A lithium-ion pack lies on the floor of a pool robot's sealed housing. This piece holds it down when the robot is bumped, carried or laid on its back.

- Pack: 136 × 57 × 39 mm, 0.64 kg. Ribs on the floor keep it from sliding.
- Two screw posts stand beside it, 152 mm apart, with their tops 2 mm above the pack. They take 3.5 mm pan head screws.
- A foam pad, 120 × 16 × 3 mm, is glued under this piece and squeezed to 2 mm on the pack.
- Load: 5 g upward, 31 N, spread over the pad.
- No edge may cut the pack's sleeve or the leads that pass close by.
- Dry, but moist air is possible. 20,000 a year.

The posts stand higher than the pack by just the squeezed pad, so a flat strip does the job and nothing has to be bent.

It is 164 × 16 mm: the pad's width, and 6 mm of metal beyond each hole's centre. With 31 N spread over 120 mm of a 152 mm span, the bending moment is about 720 N mm. A section of 16 × 1.5 mm has 6 mm³, so the stress is 120 N/mm², well below the yield of 304 stainless. At 1 mm it would be 270 N/mm², and the strip would stay bent. Stainless also needs no plating at its cut edges.

Two 4 mm holes give the 3.5 mm screws some play for the posts' tolerance. The corners have 4 mm radii. One compound die cuts holes and outline in a stroke, and tumbling then takes off the burr that could cut the sleeve or a lead.

CAD program (FreeCAD, mm):

```python
"""Battery strap."""

import FreeCAD as App
import Part
from FreeCAD import Vector

STRAP_X = 76
STRAP_T = 1.5
STRAP = (2 * STRAP_X + 12, 16)
STRAP_R = 4
STRAP_HOLE = 4

length, width = STRAP
strap = Part.makeBox(length, width, STRAP_T, Vector(-length / 2, -width / 2, 0))
corners = [
    e
    for e in strap.Edges
    if abs(e.Vertexes[0].X - e.Vertexes[-1].X) < 1e-6
    and abs(e.Vertexes[0].Y - e.Vertexes[-1].Y) < 1e-6
]
strap = strap.makeFillet(STRAP_R, corners)

for x in (-STRAP_X, STRAP_X):
    strap = strap.cut(Part.makeCylinder(STRAP_HOLE / 2, STRAP_T + 2, Vector(x, 0, -1)))

result = strap
Part.show(result)
```
